- Steadies two foam-lagged copper pipes at the back of a wall air conditioner, in carriage and while the fitter connects them.
- Datum: centre of a screw boss on the frame, whose face looks towards the wall; screw 3.5 x 13.
- Wall: 12 mm behind the boss's face.
- Both pipes run sideways past the boss. Gas pipe: 19.4 mm over its foam, centre 3 forward and 20 down. Liquid pipe: 16.3 mm over its foam, centre 21 forward and 32.5 down.
- Recess in the frame round the boss: from 8.5 left to 5.5 right, up to 6.5 above.
- Casing floor: 54 down.
- Air duct: from 33 left onwards its lagged underside, sloping at 40°, lies above and ahead of both pipes, 2.3 mm clear of the liquid pipe's foam and 2.8 mm clear of the gas pipe's.
- The pipes are in place first; access is from the wall side.
- Pipes and fittings weigh 0.26 kg. 200,000 a year.

With the pipes already in place and access only from behind, the retainer has to push on forwards. It is a HIPS moulding: one upright plate, 3.4 mm thick, with its jaws open to the front, and a 2.5 mm flange for the screw.

The gas pipe sits in a fork with arms above and below. The liquid pipe, lower and further forward, rests in a cradle that bears beneath and behind it. Both seats are cut 0.8 mm into the foam's radius, which takes up play without crushing the lagging. Only the fork grips, and weakly: soft foam squeezed by 15% presses with some 0.03 N/mm², about 1 N on each arm, and at a friction of 0.5 that holds 1 N, against the 2.6 N that 0.26 kg weighs. The cradle has no arm above, so it holds the liquid pipe neither up nor forwards. There the pipes rely on their own copper and on the air duct's lagging, which they meet after about 4 mm (2.3 / sin 40° and 2.8 / sin 40°). The jaws reach at least 7 mm past the pipes' centres, so neither pipe leaves them. The retainer does not hold against a hard pull forwards.

The plate's back edge stays 2.5 mm off the wall, and the screw's head is sunk further in. The shape has no undercut, so a plain two-part mould makes it.

CAD program (FreeCAD, mm):

```python
"""Pipe retainer, in the air conditioner's coordinates.

The wall is at y = 0 and -y is forwards; x runs to the right, seen from the front, and z up.
The brief's datum, the centre of the boss's face, is at RETAINER_AT.
"""

import math
import FreeCAD as App
import Part
from FreeCAD import Vector

WALL = 2.5
DRAFT = 0.6
FOAM_T = 5
GAS = dict(d=9.525, to=(-15, 37))
LIQUID = dict(d=6.35, to=(-33, 24.5))
RETAINER_AT = (300.5, -12, 57)
RETAINER_X = (292, 306)
CLEAR = 3.9

(left, right), (x, y, z) = RETAINER_X, RETAINER_AT
back = -WALL
front = -40
x0, x1 = left + 0.7, left + 4.1

outline = [(y, z + 5), (back, z + 5.2), (back, 12.5), (front, 13), (front, 20), (-22, z - 7.6), (y, z - 7.4)]
profile = Part.makePolygon([Vector(x0, v, w) for v, w in outline + outline[:1]])
jaws = Part.Face(profile).extrude(Vector(x1 - x0, 0, 0))
for pipe in (GAS, LIQUID):
    r = pipe["d"] / 2 + FOAM_T - 0.8
    a, b = pipe["to"]
    xs = x0 - 1
    top, bottom = Vector(xs, a, b + r), Vector(xs, a, b - r)
    top_end, bottom_end = Vector(xs, a - 30, b + r + 1), Vector(xs, a - 30, b - r - 1)
    edges = [
        Part.LineSegment(top, top_end).toShape(),
        Part.LineSegment(top_end, bottom_end).toShape(),
        Part.LineSegment(bottom_end, bottom).toShape(),
        Part.Arc(bottom, Vector(xs, a + r, b), top).toShape(),
    ]
    slot = Part.Face(Part.Wire(edges)).extrude(Vector(x1 - x0 + 2, 0, 0))
    jaws = jaws.cut(slot)

# The rib's two ends are drafted away from its back
inset = (back - front) * math.tan(math.radians(DRAFT))
outline = [(x0, back), (x1, back), (x1 - inset, front), (x0 + inset, front)]
profile = Part.makePolygon([Vector(u, v, 0) for u, v in outline + outline[:1]])
drafted = Part.Face(profile).extrude(Vector(0, 0, z + 10))
rib = jaws.common(drafted)

# A drafted block for the screw
xs, zs = (left + 2.4, right - 0.6), (z - 5, z + 5)
inset = WALL * math.tan(math.radians(1))
pad = Part.makeWedge(
    xs[0] + inset, y, zs[0] + inset, zs[0], xs[0],
    xs[1] - inset, y + WALL, zs[1] - inset, zs[1], xs[1],
)
screw_hole = Part.makeCylinder(CLEAR / 2, 3 * WALL, Vector(x, y + 1.5 * WALL, z), Vector(0, -1, 0))

result = rib.fuse(pad).cut(screw_hole).removeSplitter()
Part.show(result)
```
